- Task: holds two leg straps against an upright steel bar behind the calf, and carries the calf pad.
- Heights are measured up the bar from its heel corner.
- Bar: 35 mm wide and 4 mm thick, with M4 × 8 screws from behind at 56, 162 and 268 mm.
- Straps: 50 mm wide and 1.5 mm thick, passing between strip and bar, centred at 106 and 226 mm. They must be held, but not pierced.
- Pad: foam with a flat back 25 mm wide, glued to the front. Screw tips must not reach it.
- Load: a pull of 160 N on either strap, away from the bar.
- Indoor use against a clothed leg.
- Volume: 6,000 a year.

The straps need a gap behind the strip, but one slightly smaller than the tape. Three dimples, 1.2 mm high, set it at the screws, so the 1.5 mm tape is pinched by 0.3 mm without a hole in it. They lie between and beyond the straps.

Dimples are the reason for stamping: one die blanks the outline and forms them, and no loose spacers are needed at assembly. The material is 3 mm S235, 25 mm wide to match the pad's back, and 236 mm long, 12 mm past the outer screws.

The lower strap bends the strip most, between two screws 106 mm apart: 160 × 50 × 56 / 106 = 4,230 N mm, or 113 MPa, just under half of yield. M4 threads are tapped through the dimples. Bar, dimple and strip add up to 8.2 mm, so the 8 mm screws stop just short of the foam.

The part in build123d (millimetres):

```python
"""Calf strip. The calf and ankle straps pass behind it, so that the shin is tied to steel. Its dimples are screwed to the bar; z = 0 under the pad and grows toward the bar. y runs up the bar, from the middle screw, 162 mm above the heel corner."""

from build123d import *

PLATE = 3
BAR_SCREWS = (56, 162, 268)
CALF_STRIP_END, DIMPLE, DIMPLE_HEIGHT = 12, 9, 1.2  # the dimples are lower than the tape, which the strip pinches
BAR_CORNER = 4
CALF_BACK = 25


def taper(d_from, d_to, z_from, z_to, at=(0, 0)):
    return Solid.make_cone(d_from / 2, d_to / 2, abs(z_to - z_from), Plane((*at, z_from), x_dir=(1, 0, 0), z_dir=(0, 0, z_to - z_from)))


CALF_STRIP_LENGTH, CALF_STRIP_AT = BAR_SCREWS[-1] - BAR_SCREWS[0] + 2 * CALF_STRIP_END, (BAR_SCREWS[0] + BAR_SCREWS[-1]) / 2

with BuildPart() as strip:
    with BuildSketch():
        RectangleRounded(CALF_BACK, CALF_STRIP_LENGTH, BAR_CORNER)
    extrude(amount=PLATE)
    with Locations(*[(0, z - CALF_STRIP_AT) for z in BAR_SCREWS]):
        add(taper(DIMPLE + 2 * DIMPLE_HEIGHT, DIMPLE, PLATE, PLATE + DIMPLE_HEIGHT))
        add(taper(DIMPLE + 2 * DIMPLE_HEIGHT, DIMPLE, 0, DIMPLE_HEIGHT), mode=Mode.SUBTRACT)
        Hole(4 / 2)  # M4

result = strip.part
```
